This part carries a touch board and keeps the light of its displays and lamps apart, between the board's face and a diffuser film 6.3 mm above it. In mm from the centre line and down the panel: windows of 30.4 x 10 at (0, 91), 7.6 x 10 at (±38, 62) and 6 x 12 at (-24.5, 26); a 36 x 24 lamp field at (0, 62); 3 mm lamps at (±5.4, 109.5) and (±16.2, 109.5); 7 mm key springs at (-31, 40.5), (-12.8, 18.5), (0.6, 17), (13, 20), (28.5, 29.7), (±29, 95.5), (±37.5, 79) and (0, 122.5); board screws of 2.2 at (±26, 58) and (±11, 121). Housing bosses, 4.4 across and leaning 11° (roots toward lower y), end 2.3 above the board at (±40, 47) and (±24, 116), and each takes a 2.2 screw, put in from below through a 6.6 hole in the board; posts need a radius of 5.2 at (±26, 13). Make 20,000 a year.

Light must not leak sideways, so this is one black ABS moulding: a 1.3 mm plate against the film, with cells of 1 mm wall hanging down to the board. The digits' cells are 1 mm wider and 4 mm taller than their windows, which leaves room for the display bodies.

Each key spring gets an 8 mm hole, 0.5 mm clear all round. The five keys below y 41 have full cells; the other five only pass through the plate.

The board is screwed to four posts. Their pilot holes stop 0.9 mm short of the film, so a screw can't pierce it. The housing's bosses lean 11° to the panel, so each is met by a cup whose floor slants by the same angle; a flat floor would touch on one edge. The cups are 6.2 mm inside, which clears the 4.4 mm bosses. Two notches let the posts by, and the cells' roots have R0.7.

The part in CadQuery (millimetres):

```python
"""Light mask."""

import math
import cadquery as cq

WALL, DRAFT = 2.2, 0.6
ROOT_R = 0.7  # at the roots of ribs, cells and bosses
SLOPE, LENS_TIP = 11, (-75, 100)
PANEL = cq.Plane((0, *LENS_TIP), (1, 0, 0), (0, math.sin(math.radians(SLOPE)), math.cos(math.radians(SLOPE))))
LENS_T = 1
DECK = LENS_T + WALL
POSTS = [(-26, -63, 80), (26, -63, 80), (-40, 55, 58), (40, 55, 58)]  # x, y and height of the joint in the level housing, not down the panel; the last two lie clear of the mask
SMALL = 2.2  # tapping screws
PILOT = {SMALL: 1.75}
CLEAR = {SMALL: 2.6}
DIFFUSER_T = 0.5
MASK_T = 1.3
TOUCH_DEPTH = 10
PANEL_EDGE = [(17, 1), (47, 38), (47, 100), (30, 122), (10, 130)]
TOUCH_SCREWS = [(-26, 58), (26, 58), (-11, 121), (11, 121)]
MASK_SCREWS, MASK_JOINT, CUP_D = [(-40, 47), (40, 47), (-24, 116), (24, 116)], 7.7, 6.2
FINGER_KEYS = [(-31, 40.5), (-12.8, 18.5), (0.6, 17), (13, 20), (28.5, 29.7)]
MAIN_KEYS = [(-29, 95.5), (29, 95.5), (-37.5, 79), (37.5, 79), (0, 122.5)]
MODE_LAMPS, LAMP_D = [(10.8 * k, 109.5) for k in (-1.5, -0.5, 0.5, 1.5)], 3
DIGIT_PITCH, TIMER_AT, LEVELS_AT, DIGIT_H = 7.6, (0, 91), [(-38, 62), (38, 62)], 10
GAUGE_AT, GAUGE_SIZE, PALM_CELL_AT, PALM_CELL = (-24.5, 26), (6, 12), (0, 62), (36, 24)
SPRING_D = 7


def lean(height, angle=DRAFT):
    return abs(height) * math.tan(math.radians(angle))


def both_sides(half):
    """An outline that is symmetric about x = 0, from its right half."""
    return [*half, *[(-x, y) for x, y in reversed(half) if x]]


def peg(d, height, draft=DRAFT):
    """A round boss or core pin, d across at its tip, from z = 0 up or down."""
    profile = [(0, 0), (d / 2 + lean(height, draft), 0), (d / 2, height), (0, height)]
    return cq.Workplane("XZ").polyline(profile).close().revolve(360, (0, 0, 0), (0, 1, 0))


def block(length, width, height, radius, draft=DRAFT):
    """A rib, pad or pocket, length by width at its tip, from z = 0 up or down."""
    grow = lean(height, draft)
    root = cq.Sketch().rect(length + 2 * grow, width + 2 * grow).vertices().fillet(radius + grow)
    tip = cq.Sketch().rect(length, width).vertices().fillet(radius)
    return cq.Workplane("XY").placeSketch(root, tip.moved(cq.Location(cq.Vector(0, 0, height)))).loft(ruled=True)


def deck_height(y, depth):
    return LENS_TIP[1] - (y - LENS_TIP[0]) * math.tan(math.radians(SLOPE)) - depth / math.cos(math.radians(SLOPE))


def panel_plate(half, depth, z, thickness):
    """An outline in the panel's plane, with room for the housing's posts and a hole at each of the mask's screws."""
    posts = [(x, PANEL.toLocalCoords(cq.Vector(x, y, deck_height(y, depth))).y) for x, y, _ in POSTS]
    return (
        cq.Workplane("XY", origin=(0, 0, z))
        .polyline(both_sides(half))
        .close()
        .extrude(thickness)
        .edges("|Z")
        .fillet(3)
        .pushPoints(posts)
        .circle(5.2)
        .cutThruAll()
        .pushPoints(MASK_SCREWS)
        .circle(CUP_D / 2 + 0.2)
        .cutThruAll()
    )


MASK_H = TOUCH_DEPTH - DECK - DIFFUSER_T
CELL_WALL, SPRING_CELL = 1, SPRING_D + 1


def mask_joint():
    """The plane on which a cup meets its boss."""
    return cq.Plane((0, 0, TOUCH_DEPTH - MASK_JOINT), (1, 0, 0), (0, -math.sin(math.radians(SLOPE)), math.cos(math.radians(SLOPE))))


def mask_cup():
    """Goes over one of the shell's upright bosses: its floor slants in the mask, and lies level in the housing."""
    joint = mask_joint()
    above_joint = cq.Workplane(joint).rect(20, 20).extrude(20)
    above_floor = cq.Workplane(joint).workplane(offset=-MASK_T).rect(20, 20).extrude(20)
    pocket = peg(CUP_D, -MASK_H).translate((0, 0, MASK_H)).intersect(above_joint)
    return (
        peg(CUP_D + 2 * CELL_WALL + 0.1, -MASK_H)
        .translate((0, 0, MASK_H))
        .intersect(above_floor)
        .cut(pocket)
        .faces(cq.selectors.NearestToPointSelector(joint.origin.toTuple()))
        .edges()
        .fillet(CELL_WALL / 2)
        .cut(cq.Workplane("XY", origin=(0, 0.1, 0)).circle(CLEAR[SMALL] / 2 + 0.1).extrude(MASK_H))
    )


def make_light_mask():
    """Carries the touch board; each display and lamp shines up a cell of its own."""
    under = MASK_H - MASK_T
    boxes = [(TIMER_AT, 4 * DIGIT_PITCH + 1, DIGIT_H + 4), *[(at, DIGIT_PITCH + 1, DIGIT_H + 4) for at in LEVELS_AT], (GAUGE_AT, *GAUGE_SIZE), (PALM_CELL_AT, *PALM_CELL)]
    rounds = [*[(at, SPRING_CELL) for at in FINGER_KEYS], *[(at, LAMP_D + 1) for at in MODE_LAMPS]]
    mask = panel_plate(PANEL_EDGE, DECK + 1, under, MASK_T)
    for at, length, width in boxes:
        mask = mask.union(block(length + 2 * CELL_WALL + 0.2, width + 2 * CELL_WALL + 0.2, -under, 1.5).translate((*at, under)))
    for at, d in rounds:
        mask = mask.union(peg(d + 2 * CELL_WALL + 0.2, -under).translate((*at, under)))
    for at, length, width in boxes:
        mask = mask.cut(block(length, width, MASK_H, 0.5).translate((*at, 0)))
    for at, d in rounds + [(at, SPRING_CELL) for at in MAIN_KEYS]:
        mask = mask.cut(peg(d, MASK_H).translate((*at, 0)))
    for at in TOUCH_SCREWS:
        mask = mask.union(peg(2 * SMALL, -under).translate((*at, under)))
    for at in TOUCH_SCREWS:
        mask = mask.cut(peg(PILOT[SMALL] - 0.1, MASK_H - 0.9).translate((*at, 0)))
    cup = mask_cup()
    for at in MASK_SCREWS:
        mask = mask.union(cup.translate((*at, 0)))
    # the edges along which cells, cups and bosses stand on the plate's under side
    return (
        mask.faces()
        .filter(lambda f: f.Center().z < under - 0.01)
        .edges()
        .filter(lambda e: abs(e.Center().z - under) < 0.01)
        .fillet(ROOT_R)
    )


result = make_light_mask()
```
